A sheet guard, 4 mm thick and 685 high, stands on the 10 mm steel deck of a parts stocker, and this part props it from behind near a free end, where someone may lean on it with 250 N at 660 mm above the deck. Measured from the guard's inner face, a pallet's edge begins 61 mm in, from 45 mm above the deck upward, and a pallet's post stands 114 mm in; the strip of guard beside its window, which the part has to stay behind, is 42 mm wide. Chips and coolant fall on it. We need 240 a year.

The foot has to be long for leverage, yet the pallet hangs over it. So the foot runs 100 mm in but is only 28 high, and two M6 screws go down through it into the deck. The upright starts 40 mm deep, 21 clear of the pallet's edge, and tapers to 16 at 240 mm up.

It is laser-cut from 15 mm plate, which hides behind the strip and leaves room to drill threads in its edge. Two M5 holes, at 250 and 640 mm, take the guard's screws. The lower one is the weak spot: 250 N × 410 mm on what the hole leaves gives about 220 MPa. S235 would have almost no margin there, so the plate is S355. The foot's screw nearer the guard is pulled with about 3.4 kN.

The model, in CadQuery:

```python
"""Guard stay. x runs in from the guard's inner face, y up from the deck, and z across the plate from its middle."""

import cadquery as cq

PITCH = {3: 0.5, 4: 0.7, 5: 0.8, 6: 1, 8: 1.25, 10: 1.5, 20: 2.5}
CLEARANCE = {3: 3.4, 4: 4.5, 5: 5.5, 6: 6.6, 8: 9}
PLATE = 15
STAY_H = 660
STAY_W = 16
STAY_KNEE = 240
STAY_ROOT = 40
STAY_FOOT = 100
STAY_FOOT_SCREWS, STAY_SCREWS = (55, 88), (250, 640)
WINDOW_SILL = 28


def clear(part, plane, at, m, depth):
    """Clearance holes."""
    return part.copyWorkplane(cq.Workplane(plane)).pushPoints(at).hole(CLEARANCE[m], depth)


def tapped_blind(part, plane, at, m, thread, spare=3):
    return (
        part.copyWorkplane(cq.Workplane(plane))
        .pushPoints(at)
        .cboreHole(m - PITCH[m], m, thread, thread + spare * PITCH[m])
    )


def make_guard_stay():
    outline = (
        cq.Sketch()
        .polygon([
            (0, 0), (STAY_FOOT, 0), (STAY_FOOT, WINDOW_SILL), (STAY_ROOT, WINDOW_SILL),
            (STAY_W, STAY_KNEE), (STAY_W, STAY_H), (0, STAY_H), (0, 0),
        ])
        .vertices("not <Y")
        .fillet(5)
        .reset()
    )
    stay = cq.Workplane("XY").placeSketch(outline).extrude(PLATE / 2, both=True)
    stay = clear(stay, "XZ", [(x, 0) for x in STAY_FOOT_SCREWS], 6, WINDOW_SILL)
    return tapped_blind(stay, "ZY", [(0, y) for y in STAY_SCREWS], 5, 8)


result = make_guard_stay()
```
